A flat phase bar, 150 x 6 mm with 2 mm edge radii, needs insulation against its neighbour in a tightly clamped stack at up to 1,000 V, in daily service and through a two-hour building fire. Measured from mid-length, the bar is covered out to 1,235 mm each way; it steps 20 mm sideways between 1,180 and 1,208 mm, and at mid-length both edges have a rounded notch 40 mm long and 12 mm deep, where a ceramic key 37 mm long reaches in 10 mm. The neighbour carries the same covering, the bar's heat must leave through it, and 1,000 are wanted a year.

Polymer sleeves or films would burn away in the fire, so the insulation is mica. As tape it follows the 20 mm step and lines the notches, which a rigid sheath could not do. A taping machine laps it onto the bar, but would bridge the notches and leave their end walls bare. It therefore stops on either side of them; there narrow tape and cut pieces are laid by hand in silicone varnish, pressed into the corners and interleaved with the winding to the same thickness.

About ten layers build up to 1 mm. With the neighbour's covering that puts 2 mm of solid mica between phases, yet it stays thin enough to let heat through. The finished section is 152 x 8 mm with 3 mm corner radii.

In the notches the same 1 mm leaves 38 mm of length for the 37 mm key, and 1 mm beneath it. The winding stops at 1,235 mm each way, so the bar beyond stays bare for the joint. Voltage strength and fire performance still have to be tested.

The model, in build123d:

```python
"""Outer wrap."""

from build123d import *

LENGTH = 2600  # over the bar ends
PLAY = 1  # corners this close to the edge count as the notch's mouth
STANDING = Align.CENTER, Align.MIN
BAR_T, BAR_H, BAR_EDGE_R, BAR_BEND_R = 6, 150, 2, 12
BLADE_PITCH, BARE = 18, 65
BEVEL_L, BEVEL_T = 6, 2  # leads a blade into the joint
FAN_FROM, FAN_TO = 1180, 1208
WRAP_T = 1  # ten layers of mica tape
STACK_PITCH = BAR_T + 2 * WRAP_T
SPREAD = BLADE_PITCH - STACK_PITCH
NOTCH_L, NOTCH_D, NOTCH_R = 40, 12, 4  # deburred, and lined by hand with tape as thick as on the rest of the bar
NOTCH_MOUTH_R, RUN_OUT = 2, 0.2  # the rounding runs out just clear of the bar's edge


def bar_path(spread, length):
    """Centre line of a bar whose two ends step out by spread."""
    with BuildLine() as path:
        if spread:
            FilletPolyline((-length / 2, spread), (-FAN_TO, spread), (-FAN_FROM, 0),
                           (FAN_FROM, 0), (FAN_TO, spread), (length / 2, spread), radius=BAR_BEND_R)
        else:
            Line((-length / 2, 0), (length / 2, 0))
    return path.wire()


def make_bar(spread):
    with BuildPart() as bar:
        with BuildSketch(Plane.YZ.offset(-LENGTH / 2)), Locations((spread, 0)):
            RectangleRounded(BAR_T, BAR_H, BAR_EDGE_R)
        sweep(path=bar_path(spread, LENGTH))
        with BuildSketch(Plane((0, spread, 0))):
            Polygon((LENGTH / 2, BAR_T / 2), (LENGTH / 2 - BEVEL_L, BAR_T / 2), (LENGTH / 2, BAR_T / 2 - BEVEL_T), align=None)
            mirror(about=Plane.XZ)
            mirror(about=Plane.YZ)
        extrude(amount=BAR_H, both=True, mode=Mode.SUBTRACT)
    return bar.part


def notches(tape):
    """What the two anchors' notches take out of a bar that is taped so thick."""
    edge = BAR_H / 2 + tape
    with BuildSketch() as cut:
        with Locations((0, edge)):
            RectangleRounded(NOTCH_L - 2 * tape, 2 * NOTCH_D, NOTCH_R - tape)
        with Locations((0, edge + RUN_OUT)):
            Rectangle(2 * NOTCH_L, NOTCH_L, align=STANDING)
        fillet([v for v in cut.vertices() if abs(v.X) < NOTCH_L and abs(v.Y - edge) < PLAY], NOTCH_MOUTH_R + tape)
        mirror(about=Plane.XZ)
    return cut.sketch


def make_live_bar(spread=0):
    with BuildPart() as bar:
        add(make_bar(spread))
        with BuildSketch(Plane.XZ):
            add(notches(0))
        extrude(amount=STACK_PITCH, both=True, mode=Mode.SUBTRACT)
    return bar.part


spread = 2 * SPREAD

with BuildPart() as wrap:
    with BuildSketch(Plane.YZ.offset(BARE - LENGTH / 2)), Locations((spread, 0)):
        RectangleRounded(STACK_PITCH, BAR_H + 2 * WRAP_T, BAR_EDGE_R + WRAP_T)
    sweep(path=bar_path(spread, LENGTH - 2 * BARE))
    with BuildSketch(Plane.XZ):
        add(notches(WRAP_T))
    extrude(amount=STACK_PITCH, both=True, mode=Mode.SUBTRACT)
    add(make_live_bar(spread), mode=Mode.SUBTRACT)

result = wrap.part
```
